- Carries the winding and the magnetic field of a two-pole, three-phase, 60 Hz motor.
- Datum: shaft axis and the core's middle.
- Housing: aluminium, bored 120.00 mm, wall 3 mm; runs at 90 °C and must still hold 13 N m.
- Rotor: 66.4 mm diameter, 90 mm long, centred on the same middle; 0.3 mm air gap, with 0.56 T in it.
- Winding: 1,872 wires of 0.71 mm in all, shared evenly among the slots and drawn in through their mouths, with 0.25 mm of insulation against the steel.
- 20,000 a year.

An alternating field needs thin sheets, so the core is a 90 mm stack of stamped 0.5 mm M400-50A, as long as the rotor.

Eighteen slots give three per pole and phase, and 104 wires in each. That is 41 mm² of copper in a slot of about 115 mm², a fill of 0.36, which can still be drawn in by way of a 2.4 mm mouth.

The slots widen outward so that the teeth keep an even 4.2 mm. With a tooth pitch of 11.7 mm and 95 % steel in the stack, they carry 0.56 x 11.7 / (4.2 x 0.95) = 1.64 T. Behind the slots 12.5 mm of ring remains, which carries 0.56 x 33.5 / (12.5 x 0.95) = 1.58 T. Lips 1 mm thick close the slots in part and hold the wedges.

The outside is ground to 120.16 mm. Of that 0.16 mm of shrink fit about 0.08 is left at 90 °C, as aluminium grows more than steel.

The part in CadQuery (millimetres):

```python
"""Stator core."""

from math import cos, radians, sin, tan
import cadquery as cq

SEAT_R = 60
CORE_L = 90
CORE_R = SEAT_R + 0.08
STATOR_BORE_R = 33.5
SLOTS, TOOTH_W, SLOT_MOUTH, SLOT_LIP, SLOT_CENTRE = 18, 4.2, 2.4, 34.5, 42.3
SLOT_R = SLOT_CENTRE * sin(radians(180 / SLOTS)) - TOOTH_W / 2


def flank(inset, r):
    """Half the width of a slot at radius r, less inset."""
    lean = radians(180 / SLOTS)
    return (SLOT_R - inset) / cos(lean) - (SLOT_CENTRE - r) * tan(lean)


def slot(inset, start):
    """A stator slot along +x, from start to its round bottom, between teeth of even width."""
    r, lean = SLOT_R - inset, radians(180 / SLOTS)
    near, touch = flank(inset, start), SLOT_CENTRE - r * sin(lean)
    return (
        cq.Workplane("XY", origin=(0, 0, -CORE_L / 2))
        .moveTo(touch, r * cos(lean))
        .lineTo(start, near)
        .lineTo(start, -near)
        .lineTo(touch, -r * cos(lean))
        .threePointArc((SLOT_CENTRE + r, 0), (touch, r * cos(lean)))
        .close()
        .extrude(CORE_L)
    )


stock = 0

slot_solid = slot(0, SLOT_LIP).val()
slots = (
    cq.Workplane("XY")
    .polarArray(0, 0, 360, SLOTS)
    .eachpoint(lambda loc: slot_solid.moved(loc))
)
mouths = (
    cq.Workplane("XY", origin=(0, 0, -CORE_L / 2))
    .polarArray(SLOT_LIP, 0, 360, SLOTS)
    .rect(4, SLOT_MOUTH)
    .extrude(CORE_L)
)

core = (
    cq.Workplane("XY", origin=(0, 0, -CORE_L / 2))
    .circle(CORE_R + stock)
    .circle(STATOR_BORE_R)
    .extrude(CORE_L)
    .cut(slots)
    .cut(mouths)
)

result = core
```
